A seabed test rig has a thin post and a hose duct that must be screwed down over an opening in its welded base. Design the piece that closes the opening and takes their screws.

- Datum: x from the left tube's inner face, y from the edge of the neighbouring floor plate. Seen from above with the floor plate at the top, x runs to the right and y down.
- Box tubes 50 mm wide, with 10 mm corner radii, border the opening: inner faces at x = 0, x = 222 and y = 165. Their tops are level.
- Post: two M6 screws at (144, 113) and (196, 113), reaching 7 mm below the top surface.
- Duct: two M6 screws at (73.4, 146.7) and (98.7, 201.1), reaching 9 mm down. The last one lies over a tube.
- Load: a person's foot, 1 kN. Post and duct add little.
- Sea water; the base is painted as one.
- Six a year.

One screw lies over a closed tube, where no nut can be reached, so all four holes are tapped in the plate itself. That sets the thickness: 10 mm of S355 holds the 9 mm screw without its end meeting the tube.

The outline is laser-cut, 308 × 207 mm. It covers 43 mm of each 50 mm tube and leaves 7 mm of tube outside the edge for a fillet weld. Those 7 mm lie on the tube's rounded corner, which has dropped 0.5 mm where the plate ends; the weld bridges that gap. At the floor plate it stops 1 mm short, as a gap for the seam. The outermost screw's centre is then 6.9 mm from the edge, which is close but enough for a light duct.

The two free corners have a 5 mm radius. The holes are drilled and tapped in a jig before welding, and paint follows with the whole base. Only 3.9 mm of plate parts the outermost thread from the weld, whose heat will distort it, so a bottoming tap is run through it again before the paint.

The model, in CadQuery:

```python
"""Stay pad: takes the post (stay) and the duct (trunk).

Drawn in its place on the base: the origin is the base's centre, z = 0 is the pad's underside, and its sides are turned by 30 degrees.
The brief's x is `across` + 27, and its y is `out` - 177.
"""

import cadquery as cq

SKEW = 30
CROSS_BEAM_AT = -52
PAD_BEAM_AT = (220, 367)
DECK_T = 10
PLINTH_FRONT = 177
AXIS_ACROSS = 143
STAY_OUT = 290
STAY_FOOT = (76, 30, 5)
TRUNK_AT = (105, -448)
TRUNK_TURN = 55
TRUNK_TAB = (84, 26, 3)
TRUNK_TABS_AT = (-200, 212)

TRUNK_SCREWS = [(TRUNK_TABS_AT[1], s * (TRUNK_TAB[0] / 2 - 12)) for s in (-1, 1)]
STAY_SCREWS = [(AXIS_ACROSS + s * (STAY_FOOT[0] / 2 - 12), -STAY_OUT) for s in (-1, 1)]

left, right, front = CROSS_BEAM_AT - 18, PAD_BEAM_AT[0] + 18, PAD_BEAM_AT[1] + 18
back = PLINTH_FRONT + 1

trunk_holes = (
    cq.Workplane("XY", origin=(*TRUNK_AT, 0))
    .transformed(rotate=(0, 0, TRUNK_TURN))
    .pushPoints(TRUNK_SCREWS)
    .circle(6 / 2)
    .extrude(DECK_T)
)

# Drawn square, with x = across and y = -out, then turned into place
pad = (
    cq.Workplane("XY")
    .moveTo((left + right) / 2, -(back + front) / 2)
    .rect(right - left, front - back)
    .extrude(DECK_T)
    .edges("|Z and <Y")
    .fillet(5)
    .pushPoints(STAY_SCREWS)
    .circle(6 / 2)
    .cutBlind(DECK_T)
    .rotate((0, 0, 0), (0, 0, 1), SKEW)
    .cut(trunk_holes)
)

result = pad
```
